- One of two fingers of an air gripper: it carries the customer's jaw and slides 3 mm along Y. 20,000 a year.
- Datum: the plane of the ball centres (z 0) and the jaw face (y 0, outward positive).
- Guide: channel 9 mm wide, floor at z -3.8; two rows of 1.5 mm balls at x ±4.25, touching at 45 degrees.
- Drive: a 3.46 mm lever ball, centred at y 1.55 and z -2.5 to -2.65.
- Row ends: plates 8 x 4 x 0.6 mm with M1.6 countersunk screws at z 0.
- Jaw: 8 mm wide, M3 screws at z 14.5 and 7.5; tip at z 18.5.
- Load: 63 N along Y at z 21.2, or 98 N along Z. End balls press with an estimated 3,000 MPa.
- Room along Y: -7.3 to 8.5.

Seen from the side this is an upside-down T: a long foot against tilting and a slim post for the jaw. Moulding it in 420 stainless avoids milling 20,000 such shapes from bar. It is drilled and tapped soft, hardened to 55 HRC for the ball pressure, then ground where it fits or runs.

The foot is 15.2 mm long, nearly all the room there is. Between the end plates' recesses each track measures 14 mm. Eight balls fill 12 mm and roll half the finger's travel, so 2 mm of free length suffices.

The post is 5 mm thick. At the lower jaw hole the moment is 63 x 13.7 = 863 N mm on a section 5 mm wide net of the thread, which gives 41 MPa, slightly more with the post's rounded edges.

The lever's ball works in a 3.5 mm socket, 4.5 mm deep. Its mouth chamfer is only 0.3 mm, so the ball always bears on the straight wall above it.

CAD program (FreeCAD, mm):

```python
"""Finger. Here z 0 is the sole, 3.6 mm below the plane of the ball centres; y 0 is the jaw face."""

import math
import FreeCAD as App
import Part
from FreeCAD import Vector

PITCH = {1.6: 0.35, 2.5: 0.45, 3: 0.5, 4: 0.7, 5: 0.8}
RUN_OUT = 2  # pitches of drilled hole under a blind thread
DRILL_POINT = 140
MOUTH = 0.15  # chamfer at a thread's mouth
LEAD_IN = 0.3  # chamfer where one piece enters another
EDGE = 0.2  # broken edge
BODY_H = 42.5
SHAFT_Y = 10.5
REAM_SHORT = 0.6  # a reamer stops so far above the drill's cone
REAM_STOCK = 0.2  # on the diameter
CHANNEL_W = 9
CHANNEL_FLOOR = 2.5
RACE_Z = 6.3
RELIEF_W, RELIEF_END = 0.4, 1.05  # slit in the root of each raceway, and its floor from the balls' centres
OVERALL, CLOSED_GAP, FINGER_STROKE = 67.3, 14.9, 3
FINGER_W, POST_T, POST_L, ROOT_R = 8, 5, 15, 0.5
FOOT_IN, FOOT_OUT = 6.9, 8.3
SOLE_GAP = 0.2
FINGER_EDGE_R, TIP_R = 0.8, 0.3
JAW_M, JAW_FIRST, JAW_PITCH = 3, 4, 7
SOCKET_D, SOCKET_DEPTH, SOCKET_MOUTH = 3.5, 4.5, LEAD_IN  # the lever's ball bears on the ground wall, above the mouth
SOLE_Z = BODY_H + CHANNEL_FLOOR + SOLE_GAP
FINGER_H = OVERALL - SOLE_Z
FOOT_H = FINGER_H - POST_L - ROOT_R
FINGER_RACE_Z = BODY_H + RACE_Z - SOLE_Z
JAW_HOLES_Z = [FINGER_H - JAW_FIRST, FINGER_H - JAW_FIRST - JAW_PITCH]
SOCKET_Y = SHAFT_Y - (CLOSED_GAP + FINGER_STROKE) / 2  # over the lever shaft at mid-stroke
BALL_D = 1.5
BALL_X = (FINGER_W + CHANNEL_W) / 4  # midway between finger and guide
ARCH_R, CONTACT_ANGLE = 0.52 * BALL_D, 45  # each flank is an arc that hugs the ball
STOPPER_T = 0.6
STOPPER_H = 4
STOPPER_SEAT_H = STOPPER_H + 0.2
STOP_M = 1.6
STOP_TAP = 2.8
STOP_MOUTH = 0.4  # clears the head's cone, so that it clamps the plate


def point_length(d):
    """Length of a drill's point."""
    return d / 2 / math.tan(math.radians(DRILL_POINT / 2))


def turned(outline):
    """A solid of revolution about Z through (radius, z) corners."""
    points = [Vector(r, 0, z) for r, z in outline]
    face = Part.Face(Part.makePolygon(points + points[:1]))
    return face.revolve(Vector(0, 0, 0), Vector(0, 0, 1), 360)


def blind_hole(d, depth, drill, drilled, mouth):
    """A hole down from z = 0: chamfered mouth, d as far as depth, then the pilot drill and its point."""
    return turned([(0, 0), (d / 2 + mouth, 0), (d / 2, -mouth), (d / 2, -depth), (drill / 2, -depth), (drill / 2, -drilled), (0, -drilled - point_length(drill))])


def tapped_hole(m, depth, mouth=MOUTH):
    return blind_hole(m, depth, m - PITCH[m], depth + RUN_OUT * PITCH[m], mouth)


def reamed_hole(d, depth, mouth=LEAD_IN):
    return blind_hole(d, depth, round(d - REAM_STOCK, 1), depth + REAM_SHORT, mouth)


def through_hole(d, length, mouth):
    """A hole down from z = 0, chamfered at both ends."""
    return turned([(0, 0), (d / 2 + mouth, 0), (d / 2, -mouth), (d / 2, mouth - length), (d / 2 + mouth, -length), (0, -length)])


def facing(normal, point):
    """Place on a face whose outward normal is given."""
    return App.Placement(Vector(*point), App.Rotation(Vector(0, 0, 1), Vector(*normal))).toMatrix()


def arch_centres(z, root_way):
    """Centres (x, z) of the upper and the lower flank of the raceway on the +X side, whose root points outward (1) or inward (-1)."""
    offset, angle = ARCH_R - BALL_D / 2, math.radians(CONTACT_ANGLE)
    return [(BALL_X - root_way * offset * math.cos(angle), z - flank * offset * math.sin(angle)) for flank in (1, -1)]


def raceways(z, root_way):
    """Both ball tracks across X at height z: gothic arches, slit at the root."""
    length = 2 * FOOT_OUT
    upper, lower = [Part.makeCylinder(ARCH_R, length, Vector(x, -FOOT_OUT, cz), Vector(0, 1, 0))
                    for x, cz in arch_centres(z, root_way)]
    slit_x = min(BALL_X, BALL_X + root_way * RELIEF_END)
    slit = Part.makeBox(RELIEF_END, length, RELIEF_W, Vector(slit_x, -FOOT_OUT, z - RELIEF_W / 2))
    track = upper.common(lower).fuse(slit).removeSplitter()
    return [track, track.mirror(Vector(0, 0, 0), Vector(1, 0, 0))]


def finger_form():
    """The T of foot and post."""
    side = [(-FOOT_IN, 0), (FOOT_OUT, 0), (FOOT_OUT, FOOT_H), (POST_T, FOOT_H), (POST_T, FINGER_H),
            (0, FINGER_H), (0, FOOT_H), (-FOOT_IN, FOOT_H)]
    points = [Vector(-FINGER_W / 2, y, z) for y, z in side]
    form = Part.Face(Part.makePolygon(points + points[:1])).extrude(Vector(FINGER_W, 0, 0))

    roots = [e for e in form.Edges
             if abs(e.CenterOfMass.x) < 1e-3 and abs(e.CenterOfMass.z - FOOT_H) < 1e-3
             and -1e-3 < e.CenterOfMass.y < POST_T + 1e-3]
    form = form.makeFillet(ROOT_R, roots)

    flanks = [e for e in form.Edges
              if abs(abs(e.CenterOfMass.x) - FINGER_W / 2) < 1e-3
              and FOOT_H - EDGE < e.CenterOfMass.z < FINGER_H - EDGE]
    form = form.makeFillet(FINGER_EDGE_R, flanks)

    rim = [e for e in form.Edges
           if abs(abs(e.CenterOfMass.x) - FINGER_W / 2) < 1e-3
           and (abs(e.CenterOfMass.y + FOOT_IN) < 1e-3
                or abs(e.CenterOfMass.y - FOOT_OUT) < 1e-3
                or abs(e.CenterOfMass.z - FINGER_H) < 1e-3)]
    return form.makeFillet(TIP_R, rim)  # runs on round both ends of the foot and round the tip


finger = finger_form()
for track in raceways(FINGER_RACE_Z, -1):
    finger = finger.cut(track)

for way, end in ((-1, -FOOT_IN), (1, FOOT_OUT)):  # a seat that keeps the stopper from turning, and its thread
    seat = Part.makeBox(FINGER_W, 2 * STOPPER_T, STOPPER_SEAT_H,
                        Vector(-FINGER_W / 2, end - STOPPER_T, FINGER_RACE_Z - STOPPER_SEAT_H / 2))
    finger = finger.cut(seat)
    place = facing((0, way, 0), (0, end - way * STOPPER_T, FINGER_RACE_Z))
    finger = finger.cut(tapped_hole(STOP_M, STOP_TAP, STOP_MOUTH).transformed(place))

for z in JAW_HOLES_Z:  # threads for the user's jaw
    finger = finger.cut(through_hole(JAW_M, POST_T, MOUTH).transformed(facing((0, 1, 0), (0, POST_T, z))))

# socket for the lever's ball
socket = reamed_hole(SOCKET_D, SOCKET_DEPTH, SOCKET_MOUTH)
finger = finger.cut(socket.transformed(facing((0, 0, -1), (0, SOCKET_Y, 0))))

result = finger
Part.show(result)
```
